Design the cutter of a smoothing plane. It must interchange with the common 2 inch pattern: 50.8 mm wide, 2 mm thick, with an 11.2 mm central slot. It lies bevel down on a 45° bed that supports it from 6.5 mm behind the edge. Measured from the edge, the slot has to pass a 7.14 mm clamp screw at 60 mm, a 6.4 mm wide feed finger at 94 mm and a 10.8 mm levelling disc at 106 mm, while the cutter moves 1.6 mm up and 2.5 mm down. A second plate is held on top by a screw from below at 78 mm; its 15.8 mm head should pass through the cutter once loosened, without taking the screw out. Owners hone it daily and expect 20 mm of steel to grind away. 20,000 a year.

Daily honing and a long life call for steel that takes a fine edge and holds it right through its thickness. O1 tool steel, hardened to about 60 HRC, does that. The slot and outline are blanked while the strip is soft; both faces and the bevel are ground after hardening, so that the edge is true.

The bevel is 25°. On a 45° bed it leaves 20° of clearance, and its heel is 4.3 mm from the edge, ahead of where the bed's support begins.

The slot ends 149 mm from the edge. At its lower end an eye of 16.6 mm, centred at 40 mm, lets the 15.8 mm screw head through. Nearly 32 mm of solid steel lies between edge and eye, and after 20 mm has been ground away the slot's upper end still clears the disc. The whole cutter is 164 mm long, with its upper corners cut back.

CAD program (FreeCAD, mm):

```python
"""Iron."""

import math

import FreeCAD as App
import Part
from FreeCAD import Vector

IRON_W, IRON_T, BEVEL, IRON_SLOT = 50.8, 2, 25, 11.2  # the standard 2 inch plane iron
IRON_PLAN = [(0, IRON_W / 2), (125, IRON_W / 2, 40), (162.5, 15, 5), (164, 0, 60)]
SLOT_END, EYE_X, EYE_D = 149, 40, 16.6


def mirrored(half):
    """The corners of half an outline, and their mirror images about X."""
    return [Vector(c[0], -c[1], 0) for c in half if c[1]] + [Vector(c[0], c[1], 0) for c in half[::-1]]


def upright_edges(shape, x_min, x_max):
    """The edges along Z that lie between two X positions."""
    return [
        e
        for e in shape.Edges
        if abs(e.tangentAt(e.FirstParameter).z) > 0.999 and x_min < e.CenterOfMass.x < x_max
    ]


def iron_slot():
    """The long slot, with an eye that the chipbreaker screw's head passes."""
    eye = Part.makeCylinder(EYE_D / 2, IRON_T, Vector(EYE_X, 0, -IRON_T))
    r = IRON_SLOT / 2
    a, b = Vector(EYE_X, -r, 0), Vector(SLOT_END - r, -r, 0)
    c, d = Vector(SLOT_END - r, r, 0), Vector(EYE_X, r, 0)
    outline = Part.Wire(
        [
            Part.LineSegment(a, b).toShape(),
            Part.Arc(b, Vector(SLOT_END, 0, 0), c).toShape(),
            Part.LineSegment(c, d).toShape(),
            Part.LineSegment(d, a).toShape(),
        ]
    )
    slot = Part.Face(outline).extrude(Vector(0, 0, -IRON_T)).fuse(eye).removeSplitter()
    return slot.makeFillet(2, upright_edges(slot, EYE_X + 1, EYE_X + EYE_D))


corners = mirrored(IRON_PLAN)
iron = Part.Face(Part.makePolygon(corners + corners[:1])).extrude(Vector(0, 0, -IRON_T))
for x, _, radius in IRON_PLAN[1:]:
    iron = iron.makeFillet(radius, upright_edges(iron, x - 0.01, x + 0.01))

bevel_corners = [
    Vector(0, -IRON_W, 0),
    Vector(0, -IRON_W, -IRON_T),
    Vector(IRON_T / math.tan(math.radians(BEVEL)), -IRON_W, -IRON_T),
]
bevel = Part.Face(Part.makePolygon(bevel_corners + bevel_corners[:1])).extrude(Vector(0, 2 * IRON_W, 0))

result = iron.cut(iron_slot()).cut(bevel)
Part.show(result)
```
